Design the bracket that hangs a 400 W servo under the deck of a robot's base and lets its belt be tightened. The datum is the motor's axis at its flange face; the motor hangs below with its shaft up.

- Motor: 60 mm square, 1.6 kg, 50 mm pilot 2.5 high, four M4 screws from below on a 70 mm circle at 45°.
- Deck underside: 21 mm up, with M5 threads 22 and 36 mm forward, 42 mm to each side. It has 7.8 mm counterbores for the reducer's screws, two of them 48 mm forward and 36 mm to each side.
- The belt runs forward to an axis 62.5 mm away. It lies 7 to 16 mm up, within 27 mm to each side, and pulls up to 200 N.
- The motor pulley's rim, 54 mm across, starts 5 mm up.
- Keep a radius of 25 mm clear round the forward axis for cables.
- Two M3 screws from the rear, 17 mm to each side and 3 mm up, pull the bracket back; 3 mm of travel.
- Side walls at 57 mm, rear wall at 39 mm.
- The base's ceiling lies 8 mm up. It is open to the deck within 70 mm of the forward axis, and has a recess for the motor's pulley.
- The box is closed, so the motor's heat must leave through the deck.
- 300 a year.

Heat and the 21 mm drop decide this part. A bent steel bracket would hold the motor, but it would lead heat poorly through thin legs. I mill it from 6061 plate.

A 6 mm web carries the motor, and two solid feet, 35.5 × 15 mm each, rise to the deck. Less the slots and one counterbore in the deck over each foot, they give about 830 mm² of contact for the heat. They end 14.5 mm forward of the motor's axis, so that their corners keep 1 mm from the edge of the ceiling's opening with the bracket drawn fully back. They start 33 mm from the centre, so the belt passes between them with 6 mm to spare on each side.

The web has a 50 mm bore for the pilot and four M4 threads. A 57 mm recess, 2 mm deep, lets the pulley's rim dip into it. The front edge is hollowed to a 29 mm radius round the cable axis.

Four slots through the feet, 5.5 × 8.5 mm, give the 3 mm of travel. The two M3 tension threads enter the rear edge at half the web's height, 9 mm deep, so the belt is set from the rear before the M5 screws are tightened.

The model, in CadQuery:

```python
"""J1 motor plate. Its two broad feet lead the motor's heat into the deck."""

import math
import cadquery as cq

LEAD_IN = 0.5
DRILL_POINT = 140
PITCH = {3: 0.5, 4: 0.7, 5: 0.8, 6: 1, 8: 1.25, 10: 1.5}
CLEAR = {3: 3.4, 4: 4.5, 5: 5.5, 6: 6.6, 8: 9, 10: 11}
BASE_HEIGHT = 205
SERVO_400_PILOT_D = 50
SERVO_400_BOLTS = (4, 4, 70, 45)  # count, m, circle, start
J1_CENTRES = 62.5
J1_MOTOR_Z = 181
J1_WEB = 6
J1_FEET = (-14.5, 33)
TENSION_Y = 17
J1_PLATE = (-50, 35, 48)
J1_SLOTS = tuple((x, y) for x in (-36, -22) for y in (-42, 42))
SLOT_TRAVEL = 3
DECK_Z = BASE_HEIGHT - 3
J1_PLATE_HEIGHT = DECK_Z - J1_MOTOR_Z


def drill_tip(d):
    return d / 2 / math.tan(math.radians(DRILL_POINT / 2))


def tapped(m, depth):
    """A tapped hole with its drill point, from the origin towards -x."""
    d, drilled = m - PITCH[m], depth + 3 * PITCH[m]
    return (
        cq.Workplane("XY")
        .polyline([(0, 0), (0, m / 2), (-depth, m / 2), (-depth, d / 2), (-drilled, d / 2), (-drilled - drill_tip(d), 0)])
        .close()
        .revolve(360, (0, 0, 0), (1, 0, 0))
    )


# the hollow round the J1 axis: its flanks touch the 29 mm arc and the 4 mm corners
front, back, half = J1_PLATE
hollow, corner = 29, 4
dx, dy = front + corner + J1_CENTRES, 34
flank = math.atan2(dy, dx) - math.acos((hollow + corner) / math.hypot(dx, dy))
apex = -J1_CENTRES + hollow / math.cos(flank)
mouth = (apex - front) / math.tan(flank)

plate = (
    cq.Workplane("XY")
    .polyline([(front, -half), (back, -half), (back, half), (front, half), (front, mouth), (apex, 0), (front, -mouth)])
    .close()
    .extrude(J1_PLATE_HEIGHT)
)
plate = plate.edges("|Z").edges(cq.selectors.NearestToPointSelector((apex, 0, J1_PLATE_HEIGHT / 2))).fillet(hollow)
plate = plate.edges("|Z").edges("<X or >X").fillet(corner)

# the web between and behind the feet
web = cq.Workplane("XY", origin=(0, 0, J1_WEB))
room = J1_PLATE_HEIGHT - J1_WEB
plate = plate.cut(web.center(J1_FEET[0] + 30, 0).rect(60, 2 * half + 20).extrude(room))
plate = plate.cut(web.center(J1_FEET[0] - 18, 0).rect(60, 2 * J1_FEET[1]).extrude(room))  # the belt's way

# the motor's pilot, with a lead-in
plate = plate.cut(cq.Workplane("XY").circle(SERVO_400_PILOT_D / 2).extrude(J1_WEB))
plate = plate.faces("<Z").edges(cq.selectors.NearestToPointSelector((0, 0, 0))).chamfer(LEAD_IN)
plate = plate.cut(web.circle(57 / 2).extrude(-2))  # room for the pulley's rim

# motor threads
count, m, circle, start = SERVO_400_BOLTS
plate = plate.cut(cq.Workplane("XY").polarArray(circle / 2, start, 360, count).circle(m / 2).extrude(J1_WEB))

# belt tension screws
for side in (-1, 1):
    plate = plate.cut(tapped(3, 9).translate((back, side * TENSION_Y, J1_WEB / 2)))

# slots through the feet
slot = cq.Sketch().rect(CLEAR[5] + SLOT_TRAVEL, CLEAR[5]).vertices().fillet(2.7)
for x, y in J1_SLOTS:
    plate = plate.cut(cq.Workplane("XY", origin=(x, y, 0)).placeSketch(slot).extrude(J1_PLATE_HEIGHT))

result = plate
```
